One heat sink must serve both ends of a hoist: electronics at one, braking resistor at the other. Datum: centre of its outer face; x outward, y level, z up at the electronics' end and down at the resistor's, where the sink is turned over about y.

Cover: wall from x = 1.2 to 3.2 over a heat-conducting gasket, with eleven slots, 3.8 mm wide at 13.6 mm pitch, ending at z = ±40.4 in the middle and ±36.5 at the sides. M4 screws enter at (±20.4, ±34). Bumpers at (±54.4, ±22.5) interrupt the slots over 12.7 mm and reach x = 7.2; their 6 mm M3 posts reach x = −2. Room: 146 × 100 mm.

Inside, M3: board (±61.2, ±37), power module (−34.85, ±19.65). M4: resistor (35.8, ±18.5) and (−22.2, ±18.5), its foot 97.7 × 47.5 mm about (6.8, 0); thermostat (−6.8, 35); earth (61.2, −10), (34, −32).

The resistor gives an estimated 240 W for 17 s. Yearly: 8,000.

Base and fins have one section along z, so I extrude them in 6063-T6, saw off 90 mm and mill the rest.

The 145 × 90 mm base is 5 mm thick to soak up one lowering: it weighs 14.5 × 9 × 0.5 × 2.7 = 176 g and warms by 240 × 17 / (176 × 0.9) = 26 K, even if no heat leaves it. It also gives an M4 screw seven turns of thread.

The fins are 3 mm thick, which leaves 0.4 mm each side in the slots. They rise 5.2 mm: 2 mm stand in open air, and the bumpers still reach 2 mm further. Their ends are milled to the slots' curve and notched round the bumpers.

Each sink has the threads for both ends, so one piece serves. All lie between fins and can be tapped right through; the gasket covers unused ones.

The posts enter 7 mm pockets. Their screws are countersunk from inside, since the resistor's foot lies over two of them.

The part in CadQuery (millimetres):

```python
"""Heat sink. Extruded, with the fin ends milled; tapped for either the board and power module or the resistor and thermostat.

The origin is the centre of the inner face, 5 mm inside the datum; X, Y and Z here are the datum's y, z and x."""

import cadquery as cq

CLEAR = {3: 3.4, 4: 4.5, 5: 5.5}
COVER_LENGTH = 75
COVER_WALL = 2
WINDOW, WINDOW_DEPTH = (71, 37, 71, 41), 4
FIN_PITCH, FIN_T, FIN_COUNT, FIN_TIP, FIN_GAP = 13.6, 3, 11, 73, 1
FINS = [FIN_PITCH * (k - FIN_COUNT // 2) for k in range(FIN_COUNT)]
BUMPERS, BUMPER_D = [(k * FIN_PITCH, z) for k in (-4, 4) for z in (-22.5, 22.5)], 11.5
SINK_SCREWS = [(k * FIN_PITCH, z) for k in (-1.5, 1.5) for z in (-34, 34)]
SINK_SIZE = (145, 90)
SINK_BASE = 5
SINK_GAP = 1.2
WINDOW_FLOOR = COVER_LENGTH - WINDOW_DEPTH - COVER_WALL
SINK_X = (WINDOW_FLOOR - SINK_GAP - SINK_BASE, WINDOW_FLOOR - SINK_GAP)
POST_POCKET = (7, 2)
COUNTERSINK = 6.9
SINK_EARTHS = [(4.5 * FIN_PITCH, -10), (2.5 * FIN_PITCH, -32)]  # at the electronics' end, at the resistor's
BOARD_SCREWS = [(k * FIN_PITCH, z) for k in (-4.5, 4.5) for z in (-37, 37)]
MODULE_Y = -2.5 * FIN_PITCH
MODULE_PITCH, MODULE_SLOT_Y = 39.3, -0.85  # its mounting slots lie toward the signal pins
MODULE_SCREWS = [(MODULE_Y + MODULE_SLOT_Y, s * MODULE_PITCH / 2) for s in (-1, 1)]
RESISTOR_HOLES = (58, 37)
RESISTOR_Y = FIN_PITCH / 2
RESISTOR_SCREWS = [(RESISTOR_Y + s * RESISTOR_HOLES[0] / 2, t * RESISTOR_HOLES[1] / 2) for s in (-1, 1) for t in (-1, 1)]
THERMOSTAT_AT = (-FIN_PITCH / 2, 35)


def barrel(section, less, start, height):
    """A prism with crowned sides from corner y and z and crown y and z; less draws each side in by that much."""
    w, h, _, crown_h = section
    return (
        cq.Workplane("XY", origin=(0, 0, start))
        .moveTo(w, h)
        .threePointArc((0, crown_h), (-w, h))
        .lineTo(-w, -h)
        .threePointArc((0, -crown_h), (w, -h))
        .close()
        .offset2D(-less, "intersection")
        .extrude(height)
    )


def sink_section():
    """The corners of the extruded profile."""
    half, tip = SINK_SIZE[0] / 2, FIN_TIP - SINK_X[0]
    fin = [(FIN_T / 2, SINK_BASE), (FIN_T / 2, tip - 0.5), (FIN_T / 2 - 0.5, tip)]
    return [(-half, 0), (half, 0), (half, SINK_BASE), *[(y + s * a, b) for y in FINS[::-1] for s in (1, -1) for a, b in fin[::s]], (-half, SINK_BASE)]


fin_height = FIN_TIP - SINK_X[1]
base_top = cq.Workplane("XY", origin=(0, 0, SINK_BASE))
milled = base_top.rect(*SINK_SIZE).extrude(fin_height).cut(barrel(WINDOW, FIN_GAP, SINK_BASE, fin_height))

sink = (
    cq.Workplane("XZ")
    .polyline(sink_section())
    .close()
    .extrude(SINK_SIZE[1] / 2, both=True)
    .cut(milled)
    .copyWorkplane(cq.Workplane("XY", origin=(0, 0, SINK_BASE)))
    .pushPoints(BUMPERS)
    .circle(BUMPER_D / 2 + FIN_GAP)
    .cutBlind(fin_height)
    .pushPoints([*SINK_SCREWS, *RESISTOR_SCREWS, *SINK_EARTHS, THERMOSTAT_AT])
    .hole(4)
    .pushPoints(BOARD_SCREWS + MODULE_SCREWS)
    .hole(3)
    .pushPoints(BUMPERS)
    .hole(*POST_POCKET)
    .faces("<Z")
    .workplane(origin=(0, 0, 0))
    .pushPoints(BUMPERS)
    .cskHole(CLEAR[3], COUNTERSINK, 90)
)

result = sink
```
